- Closes the right wheel's gearbox on a floor robot. The gearbox is also the wheel's swing arm.
- Datum: wheel axis x 0, train along +x, y down; z 0 is the tub's outer face, z 13.4 its rim.
- Tub: round-ended, radius 16.6 outside and 15 inside at its rim, from x 0 to 52.2. Screws 2.2 at (−19, 0) and (61.5, ±9).
- Bears a 6 mm spindle tail at x 0 that ends at z 13.4 in a 0.3 chamfer, with up to 224 N across it, and two 2 × 14 pins at x 17.4 and 34.8, which start at z 0.6.
- Gears: the first cluster tops out at z 9.6, the second at 13.1.
- Pivot: x 52.2, in an 8.25 bore from z 17.5 to 19.5; up to 200 N.
- A spring of 0.75 wire pulls 16 N toward the wheel, 27 above the pivot.
- At 28° of droop the arm must meet a stop above the pivot and press a switch at x 63.2, 21.5 above it (arm's frame).
- 60,000 a year.

Bearing seats, pivot and spring anchor all belong to this one piece, so it needs stiffness and wear resistance. I choose nylon with 30 % glass, injection moulded.

The plate is 1.8 mm thick. A boss 2.8 mm deep carries the spindle's tail. The bore's lead-in and the tail's chamfer take 0.3 mm each and leave 2.2 mm to bear, so 224 N gives 224 / (6 × 2.2) = 17 MPa. The pin seats are blind and leave 0.1 mm of end play, so the pins cannot walk out. A short lip inside the tub's rim locates the lid at the wheel end.

The pivot is an 8 mm journal, cored to 4.4 mm to avoid a sink. Its 11 mm shoulder ends at z 17.3 and keeps the arm 0.2 mm off the bearing wall. Above the pivot stands a lug 7 mm wide, which meets the droop stop. It carries the spring's eye, with a 1.6 mm hole, and a 3 mm finger that works the switch.

The model, in FreeCAD:

```python
"""Right arm lid."""

import math

import FreeCAD as App
import Part
from FreeCAD import Vector

DRAFT = 0.6
TRAINS = {"wheel": (0.6, 12, 46, 12, 16.6)}
EARS = {"wheel": [(-19, 0), (61.5, 9), (61.5, -9)]}
BOX_RIM = 13.4
BOX_H = 15.2
GEAR_PIN = (2, 14)
STUB_D = {"wheel": 6}  # a wheel's bears 60 kg on the robot's top
END_PLAY = 0.15
PIN_SEAT = 2.02
PIN_FLOOR = 0.6
CLUSTER_Z = (2.1, 5.6)
CLUSTER_H = (4.5, 3)
TRUNNION_D = 8
LUG_R = 27
LUG_W = 7
FINGER, FINGER_D, FINGER_L = (11, 21.5), 3, 5.5  # behind and above the arm's pivot; it works the drop switch
EYE_D, EYE_HOLE, EYE_T, EYE_REACH = 4.4, 1.6, 2.4, 4.6  # the eyes that the arm spring hooks into


def disc(d, x, y, start, end, draft=DRAFT):
    """A round pad, full size at start and leaning in by draft toward end."""
    height = abs(end - start)
    base, way = Vector(x, y, start), Vector(0, 0, end - start)
    if not draft:
        return Part.makeCylinder(d / 2, height, base, way)
    return Part.makeCone(d / 2, d / 2 - height * math.tan(math.radians(draft)), height, base, way)


def rect(x0, x1, y0, y1, r, z):
    """The wire of a rounded rectangle at height z."""
    centres = [(x1 - r, y1 - r), (x0 + r, y1 - r), (x0 + r, y0 + r), (x1 - r, y0 + r)]
    arcs = [
        Part.makeCircle(r, Vector(x, y, z), Vector(0, 0, 1), 90 * k, 90 * k + 90)
        for k, (x, y) in enumerate(centres)
    ]
    edges = []
    for arc, following in zip(arcs, arcs[1:] + arcs[:1]):
        edges += [arc, Part.makeLine(arc.Vertexes[-1].Point, following.Vertexes[0].Point)]
    return Part.Wire(edges)


def slot(a, b, d, start, end):
    """A slot of width d about the line from a to b, between the heights start and end."""
    a, b = Vector(a[0], a[1], start), Vector(b[0], b[1], start)
    along = (b - a).normalize() * (d / 2)
    across = Vector(-along.y, along.x, 0)
    outline = Part.Wire([
        Part.LineSegment(a - across, b - across).toShape(),
        Part.Arc(b - across, b + along, b + across).toShape(),
        Part.LineSegment(b + across, a + across).toShape(),
        Part.Arc(a + across, a - along, a - across).toShape(),
    ])
    return Part.Face(outline).extrude(Vector(0, 0, end - start))


def peg(d, x, y, start, end, lead=0.3):
    """A round seat without draft, with a lead-in at its end."""
    shank = Part.makeCylinder(d / 2, end - start - lead, Vector(x, y, start))
    return shank.fuse(Part.makeCone(d / 2, d / 2 - lead, lead, Vector(x, y, end - lead)))


def bore(d, x, y, start, end, lead=0.3):
    """A round hole with a lead-in at its mouth."""
    mouth = Part.makeCone(d / 2 + lead, d / 2, lead, Vector(x, y, start))
    return mouth.fuse(Part.makeCylinder(d / 2, end - start - lead, Vector(x, y, start + lead)))


def axes(train):
    """x of the spindle, the two cluster gears and the motor."""
    module, pinion, large, small, _ = TRAINS[train]
    step = module * (large + small) / 2
    return 0, step, 2 * step, 2 * step + module * (pinion + large) / 2


def box_outline(train, start, end, grow=0):
    return slot((0, 0), (axes(train)[3], 0), 2 * (TRAINS[train][4] + grow), start, end)


train = "wheel"
side = -1

under = CLUSTER_Z[0] + sum(CLUSTER_H) + END_PLAY
pivot = axes(train)[3]

plate = box_outline(train, BOX_RIM, BOX_H)
ear = slot(EARS[train][0], (0, 0), 5.8, BOX_RIM, BOX_H)

lip = box_outline(train, BOX_RIM - 1.2, BOX_RIM, -1.75).cut(box_outline(train, BOX_RIM - 1.2, BOX_RIM, -2.75))
lip = lip.common(Part.makeBox(axes(train)[1] - 6 + 20, 40, 1.2, Vector(-20, -20, BOX_RIM - 1.2)))

stub_boss = disc(STUB_D[train] + 3.2, 0, 0, BOX_RIM, BOX_RIM - 2.8)
pin_boss = disc(4.4, axes(train)[1], 0, BOX_RIM, under)

# trunnion, and the lug for the spring with the finger for the drop switch
shoulder = disc(TRUNNION_D + 3, pivot, 0, BOX_H, BOX_H + 2.1, 1)
trunnion = peg(TRUNNION_D, pivot, 0, BOX_H + 2.1, BOX_H + 5)

lug_top = BOX_H + 1.6
lean = (lug_top - BOX_RIM) * math.tan(math.radians(DRAFT))
x0, x1 = pivot - LUG_W / 2, pivot + LUG_W / 2
y0, y1 = sorted((side * 4.5, side * (LUG_R + 3.5)))
lug = Part.makeLoft([
    rect(x0, x1, y0, y1, 0.5, BOX_RIM),
    rect(x0 + lean, x1 - lean, y0 + lean, y1 - lean, 0.5 - lean, lug_top),
], True, True)

finger = (pivot + FINGER[0], side * FINGER[1])
finger_arm = slot((pivot, finger[1]), finger, FINGER_D + 1, BOX_RIM, BOX_RIM + EYE_T)
finger_pin = disc(FINGER_D, finger[0], finger[1], BOX_RIM, BOX_RIM - FINGER_L)

eye = (pivot - EYE_REACH, side * LUG_R)
spring_eye = slot(eye, (eye[0] + 2, eye[1]), EYE_D, BOX_RIM, BOX_RIM + EYE_T)

lid = plate.multiFuse([
    ear, lip, stub_boss, pin_boss, shoulder, trunnion, lug, finger_arm, finger_pin, spring_eye,
]).removeSplitter()

holes = [
    bore(STUB_D[train] + 0.1, 0, 0, BOX_RIM - 2.8, BOX_RIM + 0.2),
    disc(4.4, pivot, 0, BOX_RIM, BOX_H + 3, 1),
    disc(EYE_HOLE, eye[0], eye[1], BOX_RIM, BOX_RIM + EYE_T, 0),
]
for x, bottom in zip(axes(train)[1:3], (under, BOX_RIM)):
    holes.append(bore(PIN_SEAT, x, 0, bottom, PIN_FLOOR + GEAR_PIN[1] + 0.1, 0.2))
for x, y in EARS[train]:
    holes.append(disc(2.5, x, y, BOX_RIM, BOX_H, 0))
for hole in holes:
    lid = lid.cut(hole)

result = lid.removeSplitter()
Part.show(result)
```
